An air cylinder in a milling fixture pushes a thin aluminium tray sideways into position with up to 121 N, and this pad is what touches the tray, which must not be marked. It sits on the front of a bar 62 mm wide and 13 mm high with M3 threads 11.5 mm to either side of the cylinder's axis; from that axis, the tray's rim begins 4.5 mm up, a steel plate hangs over the pad's path at 6.8 mm, the channel's floor lies 8 mm down and its walls 33 mm to either side. Coolant and chips are everywhere, and 80 pads are needed a year.

Acetal is softer than the tray, takes up little coolant and mills cleanly from plate, so a worn pad is cheap to replace.

I give it the bar's outline, 62 x 13 mm, and 5 mm of thickness. Its top is then 6.5 mm above the axis. It passes under the steel plate with 0.3 mm to spare and covers 2 mm of the rim's height. Even where only about 60 mm of the rim is straight, the pressure is 121 / (60 x 2) = 1 MPa, too little to mark aluminium.

The lower edge runs 1.5 mm above the floor, low enough to sweep chips ahead of it. There are 2 mm of play at each side wall.

Two countersunk M3 screws hold the pad. Their heads lie 0.5 mm under the face, so the steel does not reach the tray.

The model, in build123d:

```python
"""Pusher pad. It lies on the face that touches the tray, z = 0; the cylinder's axis is x = y = 0, and +y is up in the fixture."""

import math
from build123d import *

CLEARANCE = {3: 3.4, 4: 4.5, 5: 5.5, 6: 6.6, 10: 11}  # ISO 273, medium
FLAT_HEAD = {3: (6.72, 2), 4: (8.96, 2.5)}  # ISO 10642: head, key
FLAT_SINK = {3: 0.5, 4: 0.1}  # how far a countersunk head lies under its face
LEAD = 0.5
PAD_T = 5
BAR_H = 13
BAR_R = 2
BAR_W = 62
PAD_M = 3
PAD_SCREW_X = 11.5
PAD_SCREWS = [(s * PAD_SCREW_X, 0) for s in (-1, 1)]


def oblong(width, length, radius, at=(0, 0)):
    return [(at[0] + sx * width / 2, at[1] + sy * length / 2, radius) for sx, sy in ((1, -1), (1, 1), (-1, 1), (-1, -1))]


BAR_OUTLINE = [(x, y, BAR_R if y > 0 else LEAD) for x, y, _ in oblong(BAR_W, BAR_H, 0)]


def arcs(corners, closed=True):
    """Each corner of a line as (start of its arc, middle, end); a sharp corner gives the same point three times."""
    points, out = [Vector(*c[:-1]) for c in corners], []
    for k, (here, corner) in enumerate(zip(points, corners)):
        if not corner[-1] or not closed and k in (0, len(points) - 1):
            out.append((here, here, here))
            continue
        back, on = (points[k - 1] - here).normalized(), (points[(k + 1) % len(points)] - here).normalized()
        half, radius = math.radians(back.get_angle(on)) / 2, corner[-1]
        out.append((here + back * radius / math.tan(half), here + (back + on).normalized() * radius * (1 / math.sin(half) - 1),
                    here + on * radius / math.tan(half)))
    return out


def loop(corners):
    bends = arcs(corners)
    with BuildLine() as line:
        for (_, _, last), (start, middle, end) in zip(bends[-1:] + bends, bends):
            if (start - last).length > 1e-6:
                Line(last, start)
            if (end - start).length > 1e-6:
                ThreePointArc(start, middle, end)
    return line.wire()


def outline(corners, plane=Plane.XY):
    return plane * Face(loop(corners))


def into(point, way):
    """The place of a hole that is drilled at point, along way."""
    return Location(Plane(point, z_dir=-Vector(way)))


def from_below(places, z=0):
    return Locations([into((*p[:2], z), (0, 0, 1)) for p in places])


def spun(profile):
    """A turned body from its half section, as (radius, z)."""
    with BuildPart() as body:
        with BuildSketch(Plane.XZ):
            Polygon(*profile, align=None)
        revolve(axis=Axis.Z)
    return body.part


def hole(profile):
    add(spun([(0, 0), *profile, (0, profile[-1][1])] if profile[-1][0] else [(0, 0), *profile]), mode=Mode.SUBTRACT)


def sink_d(m):
    return FLAT_HEAD[m][0] + 2 * FLAT_SINK[m]


def countersunk(m, through):
    hole([(sink_d(m) / 2, 0), (CLEARANCE[m] / 2, (CLEARANCE[m] - sink_d(m)) / 2), (CLEARANCE[m] / 2, -through)])


with BuildPart() as pad:
    extrude(outline(BAR_OUTLINE), PAD_T, dir=(0, 0, 1))
    with from_below(PAD_SCREWS):
        countersunk(PAD_M, PAD_T)

result = pad.part
```
